- Closes the underside of an arm in which two water tubes lie in an open channel, 31 wide.
- Datum: the arm's underside, and the axis of two M4 threads, one in each flank, 15 above it. Distances run along the arm.
- Arm: 74 wide and 22 high, its lower edges chamfered by 1. From 34 outward of the threads its top slopes, and from 46 on it is 10 high.
- Outward: from 52 on, a floating disc's carrier lies on the arm, 10 above the datum. The disc's rim has a gap 82 wide there and can shift 1.5 sideways. The cover should reach under the rim.
- Inward: the arm's root begins 52 from the threads. The arm tips slightly against it when it is levelled.
- It comes off from below for service.
- No load but its own weight; up to 60 °C. 120 a year.

With no load to bear, the cover can be thin sheet: 1 mm 304, laser cut and bent twice into a trough that slips on from below. Two screws through Ø4.5 holes in its sides hold it.

Inside it is 74.3 wide, 0.3 over the arm, since bends scatter. Outside it is 76.3. The rim's 82 gap, less 1.5 of shift on either side, leaves 79, so the two never touch.

The sides follow the arm. They rise to 21.5 above the datum, half a millimetre below its top. From 38 outward they are only 9.5 high and pass under the carrier with 0.5 to spare.

The trough is 118 long. It runs 76 outward, well under the rim, and 42 inward. That leaves 10 to the root, so the arm can be levelled with the cover on.

The part in build123d (millimetres):

```python
"""Arm cover. z = 0 is its own underside, 1 below the arm's; x = 0 lies 153 inward of the threads, and outward is -x."""

from build123d import *

CLEAR = {2: 2.4, 3: 3.4, 4: 4.5, 5: 5.5, 6: 6.6, 8: 9}
COVER_T = 1
ARM_W = 74
ARM_Z = 1
ARM_THIN = 10
ARM_TONGUE_X = -111
ARM_BEVEL_X = -187
COVER_END = -229
COVER_H = 22.5
COVER_SCREW = (-153, 16)
COVER_W = ARM_W + 0.3  # inside, with room for the bends' scatter
ARM_SEAT = ARM_Z + ARM_THIN  # the carrier lies on the arm here


def cover_side():
    """A side of the arm's cover: low where it passes under the carrier."""
    top, low = COVER_H, ARM_SEAT - 0.5
    with BuildSketch() as side:
        Polygon((COVER_END, 0), (ARM_TONGUE_X, 0), (ARM_TONGUE_X, top - 2), (ARM_TONGUE_X - 2, top), (ARM_BEVEL_X, top),
                (ARM_BEVEL_X - 4, top - 4), (ARM_BEVEL_X - 4, low), (COVER_END, low), align=None)
        with Locations(COVER_SCREW):
            Circle(CLEAR[4] / 2, mode=Mode.SUBTRACT)
    return side.sketch


with BuildPart() as cover:
    with BuildSketch(Plane.YZ.offset(COVER_END)):
        with Locations((0, COVER_H)):
            RectangleRounded(COVER_W + 2 * COVER_T, 2 * COVER_H, 2 * COVER_T)
            RectangleRounded(COVER_W, 2 * (COVER_H - COVER_T), COVER_T, mode=Mode.SUBTRACT)
    extrude(amount=ARM_TONGUE_X - COVER_END)
    extrude(Plane.XZ * cover_side(), COVER_W / 2 + COVER_T, both=True, mode=Mode.INTERSECT)

result = cover.part
```
